Number needed: 20,000 a year, for a floor easel that is sold as a kit and can be rebuilt.
- Job: ties the two front legs together near the floor, and carries the foot of the mast.
- Datum: middle of the rail on the leg bolts' line; depths from the legs' backs.
- Leg faces: 231 mm each side, closing upwards at 6 degrees a side. Each has a 7 mm bolt hole at depth 11.5, square to the face, with an 8.1 mm dowel hole, 12 deep, 14 mm above and below. An M6 bolt reaches 38 mm past the face.
- Mast: its foot stands 25 mm above the datum, from depth 7 to 23. Two 8 mm dowels at depth 15, 14 mm each side of centre, stand 11 mm out of it.
- A tape that holds the rear leg is fixed to the back at the datum by a 3.5 × 13 mm screw, and pulls with up to 68 N.
- Load from the mast: 100 N down.

Bending hardly matters here: 100 N × 462 mm / 4 on a 23 × 50 mm section is about 1.2 MPa. The joints set the size. Dowels 14 mm above and below the bolt need the 50 mm height, which leaves about 7 mm of wood outside them at the shoulders. Their holes run square to the mitre and so slope down inwards; under the lower one the wood thins to about 5 mm at the hole's inner end. The 23 mm depth brings the front level with the mast's.

Pine strip is mitred on the saw and drilled in a jig. Each end gets two glued 8 mm dowels against twisting, and a bolt hole that meets a steel cross dowel 30 mm in. The cross dowel has the thread, so the joint survives being rebuilt.

On top are two 8.1 mm holes, 12 mm deep, for the mast's dowels, which drop in dry. The tape's screw gets a 2.3 mm pilot in the middle of the back, where it misses both of them.

The part in OpenSCAD (millimetres):

```openscad
// Lower rail.

$fn = 96;

SPLAY = 6;  // each front leg
EDGE_R = 2;  // eased edges of legs, rails and mast
FOOT_Y = 260;  // centre line to a foot's inner face
LOWER_Z = 275;
RAIL_T = 23;  // flush with the backs of the legs and the front of the mast
RAIL_H = 50;
FRAME_HOLE = 7;
FRAME_HOLE_DEPTH = 42;
BARREL_L = 12;
BARREL_HOLE = 10.2;
BARREL_IN = 30;
DOWEL_L = 30;
DOWEL_HOLE = 8.1;
DOWEL_AT = 14;  // each side of a joint's middle
DOWEL_OUT = 11;  // glued into the end grain, from which it stands out so far
END_GAP = 1;  // a dowel's hole is so much deeper
MAST_X = 7;
MAST_T = 16;
TAPE_PILOT = 2.3;
TAPE_SCREW_L = 13;
BACKWARD = [0, -90, 0];
BOLT_X = RAIL_T / 2;
DOWEL_IN = DOWEL_L - DOWEL_OUT;
FOOT_DOWELS = [for (y = [-DOWEL_AT, DOWEL_AT]) [MAST_X + MAST_T / 2, y, RAIL_H / 2]];
eps = 0.01;

// Centre line to a front leg's inner face at height z.
function shoulder_y(z) = FOOT_Y - z * tan(SPLAY);

// Places children on a rail's shoulder: on the frame bolt's axis, with z pointing outward.
module shoulder(z, side) {
    translate([BOLT_X, side * shoulder_y(z), 0])
        rotate([-side * (90 - SPLAY), 0, 0])
            children();
}

// A blind hole with the drill's point, down into the work from the origin.
module drill(d, depth, point = 0.3) {
    rotate_extrude()
        polygon([[0, eps], [d / 2, eps], [d / 2, -depth], [0, -depth - point * d]]);
}

// The holes at a rail's ends: for cross dowels, bolts and dowels.
module rail_holes(z) {
    for (side = [-1, 1])
        shoulder(z, side) {
            translate([-RAIL_T / 2, 0, -BARREL_IN])
                rotate(BACKWARD)
                    drill(BARREL_HOLE, (RAIL_T + BARREL_L) / 2);
            drill(FRAME_HOLE, FRAME_HOLE_DEPTH);
            for (y = [-DOWEL_AT, DOWEL_AT])
                translate([0, y, 0])
                    drill(DOWEL_HOLE, DOWEL_IN + END_GAP);
        }
}

module lower_holes() {
    rail_holes(LOWER_Z);
    rotate(BACKWARD)
        drill(TAPE_PILOT, TAPE_SCREW_L - 1);
    for (place = FOOT_DOWELS)
        translate(place)
            drill(DOWEL_HOLE, DOWEL_OUT + END_GAP);
}

// A rail about its bolt line, mitred to the splay.
module rail_blank(z) {
    h = RAIL_H / 2 + eps;
    bottom = shoulder_y(z - h);
    top = shoulder_y(z + h);
    intersection() {
        rotate([90, 0, 0])
            linear_extrude(2 * FOOT_Y, center = true)
                offset(r = EDGE_R)
                    offset(delta = -EDGE_R)
                        translate([0, -RAIL_H / 2])
                            square([RAIL_T, RAIL_H]);
        translate([-eps, 0, 0])
            rotate([90, 0, 90])
                linear_extrude(RAIL_T + 2 * eps)
                    polygon([[-bottom, -h], [bottom, -h], [top, h], [-top, h]]);
    }
}

difference() {
    rail_blank(LOWER_Z);
    lower_holes();
}
```
